In a robot's shoulder, the lower arm's hub turns in a fork. On the cable side, one part must close the hub round its motor and act as the hub's journal. Heights are from the hub's face.

- Hub face: ring 160 mm outside, with a 141 mm H7 bore, 14 mm deep. It has seven M4 threads, 9.5 mm deep, on a 150 mm circle of eight even places; one place is blank.
- Bearing: bore 127 mm, from 10.5 to 16.85 mm up, fixed in the fork. Its inner ring must be able to slide axially, also when the joint is 30 K warm.
- Radial load 3.4 kN.
- Motor: 104 mm across its corners up to 5.5 mm; above that a brake of 76 mm diameter passes through.
- A rubber clamp for the cables, oval 34 × 15 mm and 8 mm deep, sits 49.5 mm from the axis and turns with the hub.
- Beyond 68 mm radius, nothing above 7 mm.
- It comes off with hand tools to change the motor.
- 120 a year.

The sliding fit decides the material. An aluminium journal of 127 mm would outgrow the steel ring by 0.04 mm over 30 K, twice the 0.02 mm of play. C45 steel grows with the ring. The part is turned from hollow bar and zinc plated, with the fits masked.

Spigot, flange and journal are cut in one chucking, so the bearing runs true to the hub. The spigot is 4 mm long and takes the radial load, which the screws then don't see.

The flange is 6 mm thick and its seven M4 heads are sunk flush, under the 7 mm limit. The eighth place of the circle is left out, so it fits one way only. Two tapped holes let its own screws jack it off.

Inside, a 120 mm recess clears the motor's corners. A web 8.35 mm thick stands under the bearing, with an 80 mm hole for the brake and a milled slot for the clamp.

CAD program (CadQuery, mm):

```python
"""Shoulder shield."""

import cadquery as cq

HARNESS_SLOT = (34, 15)
SWING_GAP = 58
HUB = 80
BORE, WIDTH = 127, 6.35
FACE, SEAT, CIRCLE = 47.5, 141, 150
HOLE, RECESS, WEB, CLAMP = 80, 120, 8.5, 49.5
SHIELD_FLANGE = 6
SHIELD_SPIGOT = 4
SHIELD_HEADS = (7.5, 4)
SPIGOT_PLAY = 0.02
JOURNAL_PLAY = 0.02
CLEARANCE = 4.5
LEAD_IN = 0.5

# One place of the eight is left out, so a shield goes on one way only.
SCREWS = 7
SCREW_PITCH = 360 / 8

# z = 0 is the hub's face. The spigot slides into the hub, and the greased journal into the support bearing.
top = SWING_GAP - FACE + WIDTH
spigot = (SEAT - SPIGOT_PLAY) / 2
journal = (BORE - JOURNAL_PLAY) / 2
hole = HOLE / 2
room = RECESS / 2
c = LEAD_IN

profile = [
    (spigot - c, -SHIELD_SPIGOT),
    (spigot, c - SHIELD_SPIGOT),
    (spigot, 0),
    (HUB, 0),
    (HUB, SHIELD_FLANGE - 0.3),
    (HUB - 0.3, SHIELD_FLANGE),
    (journal, SHIELD_FLANGE),
    (journal, top - c),
    (journal - c, top),
    (hole + c, top),
    (hole, top - c),
    (hole, WEB),
    (room, WEB),
    (room, c - SHIELD_SPIGOT),
    (room + c, -SHIELD_SPIGOT),
]

piece = cq.Workplane("XZ").polyline(profile).close().revolve(360, (0, 0, 0), (0, 1, 0))

flange = cq.Workplane("XY", origin=(0, 0, SHIELD_FLANGE))
piece = (
    piece.copyWorkplane(flange)
    .polarArray(CIRCLE / 2, SCREW_PITCH / 2, SCREW_PITCH * (SCREWS - 1), SCREWS)
    .cboreHole(CLEARANCE, *SHIELD_HEADS, depth=SHIELD_FLANGE)
)
piece = (
    piece.copyWorkplane(flange)
    .pushPoints([(0, CIRCLE / 2), (0, -CIRCLE / 2)])
    .hole(4, SHIELD_FLANGE)  # two of its screws jack it off here
)

length, wide = HARNESS_SLOT
band_slot = (
    cq.Workplane("XY", origin=(-CLAMP, 0, WEB))
    .rect(wide, length)
    .extrude(top - WEB)
    .edges("|Z")
    .fillet(wide / 2 - 0.01)
)

result = piece.cut(band_slot)
```
